Close the top and rear of a round floor robot, 100,000 a year, lifted by its rim (26 N). Origin: floor under the axle's middle, y forward, mm. Chassis: seats for 2.9 screws at (±52, 80), (±138, −12), (±75, −112), z 59, a 1.6 board on the front pair; rear flange radius 159.8, z 21.5, behind y −1.5. Two cover plates, radius 145, rest at z 74.4: the front takes 2.2 screws at (±70, 72.5), (±103, 72.5), (±45, 121); the rear swings 93° on 3.5 pins, z 73, and 18-wide necks at (±86.5, 78.5), held by 6x2 magnets at (±14, −126). A bumper lip, radius 144, underside z 72.2, slides back 4 over the front. Pass a 167x64 bin at y −44, a 40x52 key board at y 105.5, a 34-wide switch panel 30° behind the right side up to z 48, and fan air rearward.

One ABS moulding does deck, rim and rear wall, since the rim is seen and should have no joint. The deck is 2.4 mm thick and the wall 2.5 mm.

In front the deck steps down to a ledge at z 72, under the bumper's lip. The step stands at radius 139.5 mm. The lip comes back to 140 mm, so 0.5 mm remains.

Bosses hang down to the chassis seats at z 59; the front pair stops at 60.6 mm and clamps the board. The front plate's screws rise through cups from below, so none shows on top. The hinge saddles open upward: the rear plate's pins drop in before the front plate covers them. A hollow behind the rear plate takes a fingertip. It reaches back to y −153, which leaves 8 mm open behind the plate's edge; ending at −149 it would open only 4 mm, which takes no more than a fingernail. Its 1.8 mm wall runs up into the rim.

Thirteen slots of 3 x 22 mm let the air out through 830 mm². They need a slide in the mould; the switch opening runs down to the wall's foot and needs none. The gate sits on the front ledge's outer edge, under the bumper; on top, its stub would catch the lip, which passes 0.2 mm above.

CAD program (build123d, mm):

```python
"""Top shell."""

import math
from build123d import *

SIDES = (1, -1)  # right, left
DRAFT = 0.6
LEAN = math.tan(math.radians(DRAFT))
CUT, KEEP = Mode.SUBTRACT, Mode.INTERSECT
FAR = 200  # beyond every piece


def polar(radius, angle, at=(0, 0)):
    return (at[0] + radius * math.cos(math.radians(angle)), at[1] + radius * math.sin(math.radians(angle)))


def both(*spots):
    """Spots on the right, then their twins on the left."""
    return [(side * x, y) for side in SIDES for x, y in spots]


R = 160
TOP_Z = 78
RIM_FOOT_R, CREST_R, CREST_Z, RIM_ROUND = 144, 154.5, 76.6, 3.5
SHELL_END_Y = -1.5
NOTCH_ARC, NOTCH_Y, NOTCH_Z = 31, (-153, -138), 71.5  # opens 8 mm behind the rear plate's edge, for a fingertip
PANEL_Y = 105.5
TINY, SMALL, MEDIUM, LARGE = 1.7, 2.2, 2.6, 2.9
PILOT = {TINY: 1.35, SMALL: 1.7, MEDIUM: 2.0, LARGE: 2.3}
CLEAR = {SMALL: 2.4, MEDIUM: 2.9, LARGE: 3.3, 2.5: 2.8}
WALL, THIN = 2.5, 1.8
FLANGE_Z = 19
FLANGE_TOP = FLANGE_Z + WALL
DECK_Z, DECK_TOP, LEDGE_Z, LEDGE_R, DECK_R = 72, 74.4, 70, 147, 139.5
WELL_TOP = 59
FRONT_WELLS, REAR_WELLS = both((52, 80)), both((138, -12), (75, -112))
PLATE_SCREWS, PLATE_BOSS_Z, CUP_Z = both((70, 72.5), (103, 72.5), (45, 121)), 70, 68.4
VENTS, VENT_PITCH, VENT_W, VENT_Z = 13, 7, 3, (34, 56)
SWITCH_ANGLE = -30
SWITCH_R = 154
SWITCH_HALF = 17
SWITCH_TOP = 48
HINGE_X = 86.5
HINGE_Y = 78.5
HINGE_Z = 73
HINGE_W = 18
HINGE_PIN = 3.5
SADDLE_Z = 69.2
MAGNET, LID_MAGNETS = (6, 2), both((14, -126))  # two pairs keep the lid shut on a full bin at 4 g
BOARD_T = 1.6
KEY_BOARD = (40, 52)
BAY = (-86, 86, -79, -9)


def rect(x0, x1, y0, y1, radius=0):
    with BuildSketch() as sketch:
        with Locations(((x0 + x1) / 2, (y0 + y1) / 2)):
            Rectangle(abs(x1 - x0), abs(y1 - y0))
        if radius:
            fillet(sketch.vertices(), radius)
    return sketch.face()


def tile(width, height, at=(0, 0), radius=0):
    return rect(at[0] - width / 2, at[0] + width / 2, at[1] - height / 2, at[1] + height / 2, radius)


def grown(bounds, by, radius=0):
    x0, x1, y0, y1 = bounds
    return rect(x0 - by, x1 + by, y0 - by, y1 + by, radius)


def discs(diameter, *spots):
    with BuildSketch() as sketch:
        with Locations(*(spots or [(0, 0)])):
            Circle(diameter / 2)
    return list(sketch.faces())


def shape(*corners):
    """A polygon; a corner (x, y, radius) is rounded."""
    with BuildSketch() as sketch:
        Polygon(*[c[:2] for c in corners], align=None)
        for x, y, radius in (c for c in corners if len(c) == 3):
            fillet(sketch.vertices().sort_by_distance((x, y, 0))[0], radius)
    return sketch.face()


def hull(*circles):
    """A band drawn tight round circles (x, y, radius), given anticlockwise."""
    pairs = list(zip(circles, circles[1:] + circles[:1]))
    ways = [math.degrees(math.atan2(b[1] - a[1], b[0] - a[0]) - math.acos((a[2] - b[2]) / math.dist(a[:2], b[:2]))) for a, b in pairs]
    with BuildSketch() as sketch:
        with BuildLine():
            for (a, b), way, onward in zip(pairs, ways, ways[1:] + ways[:1]):
                Line(polar(a[2], way, a), polar(b[2], way, b))
                ThreePointArc(*[polar(b[2], way + (onward - way) % 360 * f, b) for f in (0, 0.5, 1)])
        make_face()
    return sketch.face()


def bar(start, end, width):
    return hull((*start, width / 2), (*end, width / 2))


def flat_list(sketch):
    return [face for item in sketch for face in flat_list(item)] if isinstance(sketch, (list, tuple)) else sketch.faces()


def pad(sketch, start, end, mode=Mode.ADD, draft=DRAFT, on=Plane.XY):
    """Extrudes a sketch from start to end over the plane; it narrows toward the end by the draft."""
    way, solids = Plane((0, 0, start), z_dir=(0, 0, end - start)), []
    for face in flat_list(sketch):
        solid = Solid.extrude(Pos(0, 0, start) * face, (0, 0, end - start))
        walls = [f for f in solid.faces() if abs(f.normal_at().Z) < 0.5]
        solids.append(on.location * (solid.draft(walls, way, draft) if draft else solid))
    add(solids, mode=mode)


def prism(sketch, start, end, mode=Mode.ADD, on=Plane.XY):
    pad(sketch, start, end, mode, 0, on)


def bore(diameter, spots, start, end, on=Plane.XY):
    prism(discs(diameter, *spots), start, end, CUT, on)


def spin(*corners, at=((0, 0),), mode=Mode.ADD):
    """Revolves a section of (radius, z) corners about upright axes."""
    solid = Solid.revolve(Plane.XZ.location * shape(*corners), 360, Axis.Z)
    add([Pos(*spot) * solid for spot in at], mode=mode)


def turned(angle, sketch):
    return [Rot(0, 0, angle) * face for face in flat_list(sketch)]


def rim_outside(foot):
    """The rim's section from the wall's foot over the crest to the plates."""
    return [(R, foot), (R - (CREST_Z - foot) * LEAN, CREST_Z, RIM_ROUND), (CREST_R, CREST_Z), (RIM_FOOT_R, DECK_TOP)]


def rim_inside(foot, wall, under):
    return [(RIM_FOOT_R, under), (CREST_R, CREST_Z - 2), (R - wall - (CREST_Z - 2 - foot) * LEAN, CREST_Z - 2, 1.5), (R - wall, foot)]


def finger_notch(more=0):
    with BuildSketch() as lens:
        add(discs(2 * (NOTCH_ARC + more), (0, NOTCH_Y[0] + NOTCH_ARC)))
        add(discs(2 * (NOTCH_ARC + more), (0, NOTCH_Y[1] - NOTCH_ARC)), mode=KEEP)
        fillet(lens.vertices(), 2 + more)
    return lens.face()


def vent_slots():
    return [bar((x, VENT_Z[0] + VENT_W / 2), (x, VENT_Z[1] - VENT_W / 2), VENT_W) for x in (VENT_PITCH * (k - (VENTS - 1) / 2) for k in range(VENTS))]


with BuildPart() as rear:
    spin((0, DECK_Z), (LEDGE_R + 0.3, DECK_Z), *rim_inside(FLANGE_TOP, WALL, DECK_Z)[1:], *rim_outside(FLANGE_TOP), (0, DECK_TOP))
    pad(rect(-FAR, FAR, -FAR, SHELL_END_Y), FLANGE_TOP, TOP_Z, KEEP)
with BuildPart() as hollow:  # its wall runs up into the rim and ends 0.5 mm under the outside
    pad(finger_notch(1.8), CREST_Z, NOTCH_Z - 1.8)
    spin((0, FLANGE_TOP), (R - WALL, FLANGE_TOP), (R - WALL, CREST_Z - 0.5), (CREST_R, CREST_Z - 0.5), (RIM_FOOT_R, DECK_TOP - 0.5), (0, DECK_TOP - 0.5), mode=KEEP)
with BuildPart() as shell:
    # in front the deck steps down to a ledge that carries the bumper's lip
    spin((0, DECK_Z), (DECK_R - 2, DECK_Z), (DECK_R - 2, LEDGE_Z), (LEDGE_R, LEDGE_Z), (LEDGE_R, DECK_Z), (DECK_R, DECK_Z), (DECK_R, DECK_TOP), (0, DECK_TOP))
    prism(rect(-FAR, FAR, SHELL_END_Y - 3, FAR), 0, TOP_Z, KEEP)
    add(rear.part)
    add(hollow.part)
    pad(finger_notch(), CREST_Z, NOTCH_Z, CUT, 10)
    # bosses, cups and ribs under the deck
    pad(discs(6.4, *REAR_WELLS), DECK_Z + 1, WELL_TOP)
    pad(discs(6.4, *FRONT_WELLS), DECK_Z + 1, WELL_TOP + BOARD_T)
    bore(PILOT[LARGE], FRONT_WELLS + REAR_WELLS, WELL_TOP, DECK_Z)
    pad(discs(8.8, *PLATE_SCREWS), DECK_Z, CUP_Z)
    pad(discs(5.5, *PLATE_SCREWS), DECK_TOP, PLATE_BOSS_Z, CUT)
    bore(CLEAR[SMALL], PLATE_SCREWS, CUP_Z, DECK_Z)
    prism(discs(MAGNET[0] + 3.4, *LID_MAGNETS), DECK_Z, DECK_Z - 1.5)
    bore(MAGNET[0] + 0.1, LID_MAGNETS, DECK_TOP - MAGNET[1], DECK_TOP)
    prism([rect(-60, 60, BAY[3] + 0.2, BAY[3] + 1.5), rect(-118, 118, BAY[2] - 1.5, BAY[2] - 0.2)], DECK_Z, DECK_Z - 3)
    prism([rect(x - 0.6, x + 0.6, -126, BAY[2] - 1) for x in (-56, -28, 28, 56)], DECK_Z, DECK_Z - 3)
    pad(turned(SWITCH_ANGLE, rect(SWITCH_R - 2.5, R - 1.8, -0.9, 0.9)), CREST_Z - 1.8, SWITCH_TOP + 0.1)
    # slots and saddles for the lid's goosenecks
    for side in SIDES:
        slot = (side * HINGE_X - HINGE_W / 2 - 0.3, side * HINGE_X + HINGE_W / 2 + 0.3, HINGE_Y - 19, HINGE_Y + 5)
        prism([grown(slot, 1.2), tile(HINGE_W + 9, HINGE_PIN + 3.4, (side * HINGE_X, HINGE_Y))], DECK_Z, SADDLE_Z)
        guard = side * (HINGE_X - HINGE_W / 2 - 0.3)  # a fin keeps the leads from the gooseneck
        pad(rect(guard, guard - side * 1.5, *slot[2:]), DECK_Z, HINGE_Z - 18)
        pad(grown(slot, 0), DECK_TOP, SADDLE_Z, CUT)
        prism(bar((HINGE_Y, HINGE_Z), (HINGE_Y, TOP_Z), HINGE_PIN + 0.3), slot[0] - 3, slot[1] + 3, CUT, Plane.YZ)
    # openings for bin, key board, switch panel and exhaust
    prism([grown(BAY, -THIN, 4), tile(KEY_BOARD[0] + 2, KEY_BOARD[1] + 2, (0, PANEL_Y), 2)], DECK_Z, DECK_TOP, CUT)
    half, top = SWITCH_HALF - 3, SWITCH_TOP - 3
    prism(shape((-half - 0.5, FLANGE_Z), (half + 0.5, FLANGE_Z), (half, top, 3), (-half, top, 3)), SWITCH_R, FAR, CUT, Plane(Rot(0, 0, SWITCH_ANGLE) * Plane.YZ.location))
    prism(vent_slots(), LEDGE_R, FAR, CUT, Plane.XZ)

result = shell.part
```
